- Body of a servo motor: holds the stator, takes its heat away and joins the two end pieces.
- Datum: front face. The rear end piece begins at 77.5.
- End pieces: round registers of 61.94, 5 long in front and 4.4 at the rear, each with an O-ring 59 x 1.5.
- Four M4 screws run the whole length at x ±30, y ±17.
- Stator: steel, 60 across, from 22 to 54, with a 2 mm wide key that reaches 30.8 from the axis on +x. It must stay put when hot. Potting resin, cast in the tube from 15 to 63.5, bonds it in.
- Four M5 cap heads, 8.5 across, stand at the front corners, 37.5 from the axis at 45 degrees.
- Outside no wider than 70.
- Peak torque 4.3 N m; about 60 W to shed in 40 C air; hosed down.
- 5,000 needed a year.

The section is the same from end to end, so it is extruded in 6063-T6, which conducts heat well; boring and a broached keyway finish it. Paint covers the outside.

- It is 67 across flats. At each corner an R9 recess comes in to 32.7 mm from the axis, which leaves 0.5 mm at the M5 heads and 1.7 mm of wall round the registers. An R10 recess would come in only to 33.1 mm and clear the heads by about 0.1 mm once painted. That is too little: an extruded face can stand 0.2 mm out of place, and a knurled M5 head is up to 8.72 across.
- The M4 channels are 4.5 wide and stay as extruded, each in a lobe with 1.25 mm of wall outside.
- The stator's seat is bored to 59.92. At 180 C the bore grows by about 60 x 23e-6 x 160 = 0.22 mm, so the stator drops in against a shoulder.
- Hot aluminium loosens that grip. The key then takes 4.3 N m / 30 mm = 143 N, in a keyway 0.84 deep.
- Both mouths have 20 degree ramps that lead the O-rings in.
- The tube can't cool the motor alone. Its skin is about 0.241 x 0.0775 = 0.0187 m2, and at 15 W/m2K and 80 K above the air it sheds 0.0187 x 15 x 80 = 22 W of the 60. The other 38 W must leave through the end pieces, so before it runs steadily at full load the motor must be bolted to an aluminium plate of about 250 x 250 x 6, or to a machine part that cools as well.

CAD program (OpenSCAD, mm):

```openscad
// Housing tube. It is drawn from its front face at z = 0; names that end in _Z count from the motor's mounting face, 7.5 in front of that.

$fn = 192;
eps = 0.01;

FRAME = 67;
LEAD_IN = 0.4;
SHRINK = 0.08;  // comes off the stator's seat; a key and the potting hold the stator when heat has eased that grip
FLANGE_T = 7.5;
TIE_X = 30;
TIE_Y = 17;
TIES = [for (sx = [1, -1], sy = [1, -1]) [sx * TIE_X, sy * TIE_Y]];
HOUSING_Z = 85;
TUBE_L = HOUSING_Z - FLANGE_T;
LOBE_R = FRAME / 2 - TIE_X;
RECESS_R = 9;  // clears the heads of the M5 bolts by 0.5; a radius of 10 would leave only 0.1
RECESS_AT = (TIE_X + TIE_Y) / 2 + sqrt((pow(RECESS_R + LOBE_R, 2) - pow(TIE_X - TIE_Y, 2) / 2) / 2);
TUBE_FRONT_BORE = 59;
TIE_CHANNEL = 4.5;  // the channels stay as extruded, ISO 273 medium for M4
REGISTER_D = 62;
REGISTER_L = 5;
O_RING_RAMP = 20;
STATOR_D = 60;
STACK_Z = 29.5;
LAMINATION_T = 0.5;
LAMINATIONS = 64;
STACK_L = LAMINATIONS * LAMINATION_T;
STACK_END_Z = STACK_Z + STACK_L;
STATOR_KEY = [2, 2, 20];  // DIN 6885 B
STATOR_KEYWAY_X = 30.8;


// The solid that an outline of [diameter, z] points sweeps about z.
module turned(points) {
    rotate_extrude()
        polygon([for (p = points) [p[0] / 2, p[1]]]);
}

// Points on an arc from angle a to angle b; skip leaves out that many at each end.
function arc(centre, r, a, b, skip = 0) =
    let (n = ceil($fn * abs(b - a) / 360))
    [for (i = [skip : n - skip])
        let (t = a + (b - a) * i / n)
        centre + r * [cos(t), sin(t)]];

function turn(p, a) = [p[0] * cos(a) - p[1] * sin(a), p[0] * sin(a) + p[1] * cos(a)];

// Four flats between eight round lobes, with a recess at each corner.
module tube_outline() {
    meet = atan2(RECESS_AT - TIE_Y, RECESS_AT - TIE_X);  // direction from a lobe's centre to the recess's
    corner = concat(
        arc([TIE_X, TIE_Y], LOBE_R, 0, meet),
        arc([RECESS_AT, RECESS_AT], RECESS_R, 180 + meet, 270 - meet, skip = 1),
        arc([TIE_Y, TIE_X], LOBE_R, 90 - meet, 90)
    );
    polygon([for (quarter = [0 : 3], p = corner) turn(p, 90 * quarter)]);
}

// [diameter, z] through the tube: ramp for the O-ring, front register, the stator's shoulder and seat, rear register, ramp.
function tube_bore() =
    let (
        mouth = REGISTER_D + 2 * LEAD_IN,
        ramp = LEAD_IN / tan(O_RING_RAMP),
        seat = STATOR_D - SHRINK,
        shoulder = STACK_Z - FLANGE_T,
        end = STACK_END_Z - FLANGE_T
    )
    [
        [mouth, -eps], [mouth, 0], [REGISTER_D, ramp],
        [REGISTER_D, REGISTER_L + 1], [TUBE_FRONT_BORE, REGISTER_L + 2.5],
        [TUBE_FRONT_BORE, shoulder], [seat, shoulder], [seat, end],
        [REGISTER_D, end + 2], [REGISTER_D, TUBE_L - ramp],
        [mouth, TUBE_L], [mouth, TUBE_L + eps]
    ];

module housing() {
    difference() {
        linear_extrude(height = TUBE_L)
            difference() {
                tube_outline();
                for (p = TIES)
                    translate(p)
                        circle(d = TIE_CHANNEL);
            }
        turned(concat([[0, -eps]], tube_bore(), [[0, TUBE_L + eps]]));
        translate([0, -STATOR_KEY[1] / 2, -eps])
            cube([STATOR_KEYWAY_X, STATOR_KEY[1], TUBE_L + 2 * eps]);
    }
}

housing();
```
